Five small geared motors in each prosthetic hand drive lead screws, and every one needs this gear on its shaft: 5,000 a year.

Datum is the motor's face. The shaft is 2.5 mm in diameter and 5.5 mm long, with a flat 1.0 mm from the axis over its last 4.4 mm. A 2 mm plate covers the face. The gear's partner has 36 teeth of module 0.4, 20° pressure angle, and lies 11.4 mm away, from 2.3 to 5.3 mm off the face.

The highest torque is 63 N mm, at the thumb; the highest speed is 2,100 rpm, at the fingers. Both directions are used equally. The motor must be replaceable, so the gear has to come off again without damage.

A centre distance of 11.4 mm at module 0.4 calls for 57 teeth in all, which leaves 21 for this gear.

It is 3 mm wide, the same as its partner, and so ends just inside the shaft's tip. At 63 N mm the tooth force is 63 / 4.2 = 15 N, which bends a tooth with about 38 MPa. Stainless 303 carries that easily, cuts cleanly at this size and needs only passivating. The blank is turned and the teeth are hobbed, each 0.03 mm thinner than nominal so that the pair never binds.

The bore is 2.54 mm with a flat 1.02 mm from the axis. The flat carries the torque in both directions, so whatever keeps the gear from sliding off can be weak: a retaining compound that lets go when warmed. A set screw would need a hub, and the shaft has no length for one.

The model, in CadQuery:

```python
"""Pinion. z = 0 is its outer end, 5.3 mm off the motor's face, and z runs toward the motor."""

import math
import cadquery as cq

RUN = 0.04
MODULE = 0.4
PINION_TEETH = 21
GEAR_W = 3
BACKLASH = 0.03
MOTOR_SHAFT = 2.5
SHAFT_FLAT = 1


def gear_outline(module, teeth, backlash):
    """Involute teeth of 20 degrees with round roots, the first one on +x."""
    pitch, base = module * teeth / 2, module * teeth / 2 * math.cos(math.radians(20))
    root, top = pitch - 1.25 * module, pitch + module

    def flank(r):
        roll = math.acos(min(base / r, 1))
        return (math.pi * module - 2 * backlash) / (4 * pitch) + math.tan(math.radians(20)) - math.radians(20) - math.tan(roll) + roll

    def polar(r, turn):
        return (r * math.cos(turn), r * math.sin(turn))

    start, step = max(base, root + 0.35 * module), 2 * math.pi / teeth
    outline = cq.Workplane("XY").moveTo(*polar(start, -flank(start)))
    for k in range(teeth):
        rise, fall = ([polar(r, k * step + side * flank(r)) for r in (start, (start + top) / 2, top)] for side in (-1, 1))
        outline = (
            outline.threePointArc(rise[1], rise[2])
            .threePointArc(polar(top, k * step), fall[2])
            .threePointArc(fall[1], fall[0])
            .threePointArc(polar(root, (k + 0.5) * step), polar(start, (k + 1) * step - flank(start)))
        )
    return outline.close()


PINION_BORE = MOTOR_SHAFT + RUN
PINION_FLAT = SHAFT_FLAT + RUN / 2
bore = PINION_BORE
flat = PINION_FLAT
half_flat = math.sqrt((bore / 2) ** 2 - flat**2)

shaft_hole = (
    cq.Workplane("XY")
    .moveTo(flat, half_flat)
    .threePointArc((-bore / 2, 0), (flat, -half_flat))
    .close()
    .extrude(GEAR_W)
)

result = gear_outline(MODULE, PINION_TEETH, BACKLASH).extrude(GEAR_W).cut(shaft_hole)
```
